We need a lid over the rear of a combat robot's weapon bay, to keep debris and fingers off the belt and motor. One a year, as light as it can be; it comes off for every belt change.

Datum: x rearward, y from the centreline, z up from the floor, in mm. The lid lies on two 10 mm walls, y 30 to 40 on each side, whose backs slope up forward at 19° from (x 44, z 46). One 4 mm countersunk screw enters each wall square to the slope, 16 up it, at y ±35. Behind x 44 lies the top of the back panel, z 44, 10 deep.

From 25.5 up the slope, caps cover the walls from y 33 outward. Ahead, two discs at y 18.5 to 24.5 on each side sweep a radius of 48 about (x -43, z 51).

The lid joins a slope to a flat ledge and narrows toward the weapon, so I print it in PA12; one piece a year pays for no mould.

It is 5.5 mm thick where it sits on the walls, enough to sink the heads of the 4 mm screws. Its foot fills the wedge between the slope and the top of the back panel. Between the walls I hollow it from below to a 2.5 mm skin. The hollow runs out through the foot, so loose powder falls out.

At 25.2 mm up the slope the lid steps in to y ±30, clear of the caps. From there it tapers to ±14 mm at 38 mm. The taper draws its edge back where the discs pass, and its lower front edge stays 3.6 mm outside their 48 mm sweep even at the tip. Two screws release it.

CAD program (CadQuery, mm):

```python
"""Centre cover, drawn in side view: X and Y are the brief's x and z, and Z is its -y, 0 on the centreline. The uprights are the brief's walls."""

from math import cos, radians, sin, tan
import cadquery as cq

LEFT, RIGHT = -1, 1
SIDES = (LEFT, RIGHT)
WALL_T = 10
UPRIGHT_Y = 30
UPRIGHT_OUT = UPRIGHT_Y + WALL_T
UPRIGHT_MID = UPRIGHT_Y + WALL_T / 2
BACK_X, DECK_Z = 44, 44                     # inner face and top of the back panel
REAR_X = BACK_X + WALL_T
SPINE_Z, SPINE_ANGLE = 46, 19               # sloping back of the uprights
CORNER_R = 3
CAP_RIM = 5.5
CAP_TAIL = 25.5
HOOD_L, HOOD_TIP_Y, HOOD_SKIN = 38, 14, 2.5
HOOD_HOLLOW = [(-6, 27.5), (24, 27.5), (35, 13)]    # forward and to one side
CLEAR = 4.2
SINK = 8
SPINE_SCREW = 16


def polar(r, angle, centre=(0, 0)):
    return centre[0] + r * cos(radians(angle)), centre[1] + r * sin(radians(angle))


def stepped(start, angle, run, rise):
    """The point run along a slope from start, and rise square to it."""
    return polar(rise, angle + 90, polar(run, angle, start))


def spine(forward, rise=0):
    """A point forward from the back panel along the sloping back of an upright."""
    return stepped((BACK_X, SPINE_Z), -SPINE_ANGLE, -forward, rise)


def spine_at(x, rise=0):
    return x, SPINE_Z + (BACK_X - x) * tan(radians(SPINE_ANGLE)) + rise / cos(radians(SPINE_ANGLE))


def make_centre_cover():
    front, shoulder = HOOD_L, CAP_TAIL - 0.3
    slope = cq.Plane(
        origin=(*spine(0), 0),
        xDir=(*polar(-1, -SPINE_ANGLE), 0),
        normal=(*polar(1, 90 - SPINE_ANGLE), 0),
    )
    cover = (
        cq.Workplane("XY")
        .polyline([
            spine(front),
            spine_at(BACK_X + 0.3),
            (BACK_X + 0.3, DECK_Z),
            (REAR_X, DECK_Z),
            spine_at(REAR_X, CAP_RIM),
            spine(front, CAP_RIM),
        ])
        .close()
        .extrude(UPRIGHT_OUT, both=True)
    )

    flank = (
        cq.Workplane(slope)
        .polyline([(shoulder, UPRIGHT_Y), (front, HOOD_TIP_Y), (front, UPRIGHT_OUT), (shoulder, UPRIGHT_OUT)])
        .close()
        .extrude(CAP_RIM)
    )
    cover = cover.cut(flank).cut(flank.mirror("XY"))

    corners = [(x, -y) for x, y in HOOD_HOLLOW] + HOOD_HOLLOW[::-1]
    hollow = cq.Sketch().polygon(corners + corners[:1]).vertices().fillet(CORNER_R).reset()
    cover = cover.cut(
        cq.Workplane(slope).placeSketch(hollow).extrude(CAP_RIM - HOOD_SKIN, both=True)
    )                                       # open through the foot on the back panel

    return (
        cover.copyWorkplane(cq.Workplane(slope).workplane(offset=CAP_RIM))
        .pushPoints([(SPINE_SCREW, s * UPRIGHT_MID) for s in SIDES])
        .cskHole(CLEAR, SINK, 90)
    )


result = make_centre_cover()
```
